The lower half of a cover round a robot's arm drive, hanging directly over unpacked food. Datum: the drive's level axis; y along it, z up.

- Drive bracket: a seat of radius 72.7 from y 44 to 65, its sides opening by 3 up to z 57; in front of it a rim of radius 78.
- Two supports inside, one on each side, with M5 threads at y 87, z 7 and 32. They touch the wall about 76 from the axis, where it flares by 3°.
- Reducer and servo: from y 35 to 369, with the reducer's output seal at y 37 to 44. Their corners reach 70 from the axis at y 167 to 197, the servo's rear corners 60. Cooling air must pass round it.
- The robot's base plate, its underside at z 57, covers the bowl up to y 149. Behind it a lid with a fan closes the cover from above, from z 57 up; its three screws go into lugs that are glued inside the bowl's edge.
- Oil or water from the drive must not reach the food. The part comes off often and is wiped out by hand.
- 450 a year.

This is a drip tray first, so it has no vent or drain: the only openings are the open top, the neck and four screw holes in the upright sides. The reducer's output seal lies up to 7 mm in front of the neck, and from a bowl that began there, grease that passes the seal would drip past the tray onto the food. The bowl therefore has a gutter in front of its neck: 79 in radius inside, to pass under the bracket's rim, and forward to y 33, with a front wall 10 high left standing from the end that is cut away. So far from the axis the arm reaches only to y 30, and passes it with 3 mm to spare. The gutter catches what runs down the bracket, but not what the arm's hub, which turns 1 mm in front of the reducer, carries off. That leak remains, so the drive's designer is asked for a reducer filled with food-grade grease (NSF H1); without it the robot must not work over food. White ABS is vacuum formed over a male mould, which keeps the inside to size. The gutter's front wall and the step behind it have no room to lean, so the mould's end is a loose piece, which comes off with the bowl and is then lifted out of the gutter. The 3 mm drawn are the mean wall: the sheet is stretched to about 2.7 times its area (182,500 mm² from 68,400, with the end that is cut away for the neck), so it must be 8 mm thick. Sheet of 3 mm would leave little over 1 mm. At 450 a year an injection mould for a piece 370 long and 226 wide would not pay.

The form follows the drive. A neck of radius 76 lies round the bracket's seat and begins 0.2 behind its rim. The sides then flare to a belly of radius 110, which leaves room for air round the servo, and close in a round nose at y 400. Inside, the servo's rear corners keep about 6 mm.

Below the axis the bowl is round, with no corner to hold dirt but those of the gutter, which is 8 wide and is wiped with a folded cloth. Above it the sides lean out by 3°, so that it leaves its mould, and end 0.2 under z 57. The Ø5.5 holes are drilled in a jig to meet the supports' threads.

The part in CadQuery (millimetres):

```python
"""Pod bowl. Shut below: it is the drip tray between its drive and the goods, and comes off to be wiped out."""

import math
import cadquery as cq


def sin(angle):
    return math.sin(math.radians(angle))


def cos(angle):
    return math.cos(math.radians(angle))


def tan(angle):
    return math.tan(math.radians(angle))


SHOULDER_DROP = 75
CLEAR = {3: 3.4, 4: 4.5, 5: 5.5, 6: 6.6, 8: 9}
PLATE_T = 18
SEAM = SHOULDER_DROP - PLATE_T  # the plate's underside, where bowl and lid meet
BRACKET_BACK = 65
POD_START, POD_NECK_R, POD_NECK_FLARE, POD_NECK_END = 44, 76, 3, 98
POD_WAIST_R, POD_FLARE, POD_R, POD_BELLY_R, POD_NOSE_R = 120, 13, 110, 180, 100
POD_WALL = 3
POD_GAP = 0.2
POD_DRAFT = 3
GUTTER_START, GUTTER_R, GUTTER_LIP = 33, 79, 10  # it passes under the bracket's rim, and stays 3 clear of the arm; the lip is its front wall's height
SUPPORT_H = 39
SUPPORT_LEG_HOLES = [(22, -12.5), (22, 12.5)]

SUPPORT_X = POD_NECK_R - POD_WALL + (BRACKET_BACK - POD_START) * tan(POD_NECK_FLARE) + SUPPORT_H / 2 * tan(POD_DRAFT)
SUPPORTS = [
    cq.Location((side * SUPPORT_X, BRACKET_BACK, SUPPORT_H / 2), (0, 1, 0), 90 - side * (90 - POD_DRAFT))
    for side in (1, -1)
]
LEG_HOLES = [
    cq.Location((0, 0, 0), (0, 0, 1), -POD_NECK_FLARE) * cq.Location(cq.Plane((0, y, z), (0, 0, 1), (1, 0, 0)))
    for y, z in SUPPORT_LEG_HOLES
]
BOWL_SCREWS = [support * hole * cq.Location((0, 0, POD_WALL)) for support in SUPPORTS for hole in LEG_HOLES]


def on_arc(centre, radius, heading):
    """The point of an arc of the pod's plan at which its side flares by heading."""
    return (centre[0] + radius * cos(heading), centre[1] - radius * sin(heading))


WAIST = on_arc((POD_NECK_R + (POD_NECK_END - POD_START) * tan(POD_NECK_FLARE), POD_NECK_END), POD_WAIST_R, POD_NECK_FLARE)
FLARE_FROM = on_arc(WAIST, -POD_WAIST_R - POD_BELLY_R, POD_FLARE)
BELLY = (POD_R - POD_BELLY_R, FLARE_FROM[1] + (POD_R - POD_BELLY_R - FLARE_FROM[0]) / tan(POD_FLARE))
NOSE_HEADING = -math.degrees(math.acos((POD_BELLY_R - POD_R) / (POD_BELLY_R - POD_NOSE_R)))
NOSE = on_arc(BELLY, POD_BELLY_R - POD_NOSE_R, NOSE_HEADING)


def pod_plan(inset, start, z=0, half=False):
    """The pod seen from above: neck, waist, belly and nose."""
    arcs = [
        (WAIST, -POD_WAIST_R - inset, POD_NECK_FLARE, POD_FLARE),
        (BELLY, POD_BELLY_R - inset, POD_FLARE, NOSE_HEADING),
        (NOSE, POD_NOSE_R - inset, NOSE_HEADING, -90),
    ]
    waist, belly, nose = ([on_arc(centre, radius, h) for h in (a, (a + b) / 2, b)] for centre, radius, a, b in arcs)
    neck = (waist[0][0] - (waist[0][1] - start) * tan(POD_NECK_FLARE), start)
    plan = (
        cq.Workplane("XY", origin=(0, 0, z))
        .moveTo(*neck)
        .lineTo(*waist[0])
        .threePointArc(waist[1], waist[2])
        .lineTo(*belly[0])
        .threePointArc(belly[1], belly[2])
    )
    if half:
        return plan.threePointArc(nose[1], nose[2]).lineTo(0, start).close()
    left_waist, left_belly = ([(-x, y) for x, y in arc] for arc in (waist, belly))
    return (
        plan.threePointArc(nose[2], left_belly[2])
        .threePointArc(left_belly[1], left_belly[0])
        .lineTo(*left_waist[2])
        .threePointArc(left_waist[1], left_waist[0])
        .lineTo(-neck[0], start)
        .close()
    )


def bowl_body(inset, start, top):
    """Round under the pod's axis, with sides that lean out above it."""
    lean = top * tan(POD_DRAFT)
    sides = cq.Solid.makeLoft([pod_plan(inset, start).val(), pod_plan(inset - lean, start, top).val()], True)
    return pod_plan(inset, start, half=True).revolve(180, (0, 0, 0), (0, 1, 0)).union(cq.Workplane(obj=sides))


def gutter_block(radius, start, end, top):
    """Round under the drive's axis, with sides that lean out above it."""
    lean = top * tan(POD_DRAFT)
    return (
        cq.Workplane("XZ", origin=(0, start, 0))
        .moveTo(-radius, 0)
        .threePointArc((0, -radius), (radius, 0))
        .lineTo(radius + lean, top)
        .lineTo(-radius - lean, top)
        .close()
        .extrude(start - end)
    )


NECK_FACE = POD_START + POD_GAP  # the step from gutter to neck, behind the bracket's rim

bowl = (
    bowl_body(0, POD_START, SEAM - POD_GAP)
    .union(gutter_block(GUTTER_R + POD_WALL, GUTTER_START, NECK_FACE + POD_WALL, SEAM - POD_GAP))
    .cut(bowl_body(POD_WALL, POD_START, SEAM + 5))
    .cut(gutter_block(GUTTER_R, GUTTER_START + POD_WALL, NECK_FACE, SEAM + 5))
    .cut(gutter_block(GUTTER_R - GUTTER_LIP, GUTTER_START - 10, POD_START, SEAM + 5))  # leaves the front wall standing
)
for screw in BOWL_SCREWS:
    bowl = bowl.cut(cq.Workplane(cq.Plane(screw)).circle(CLEAR[5] / 2).extrude(POD_WALL + 1, both=True))

result = bowl
```
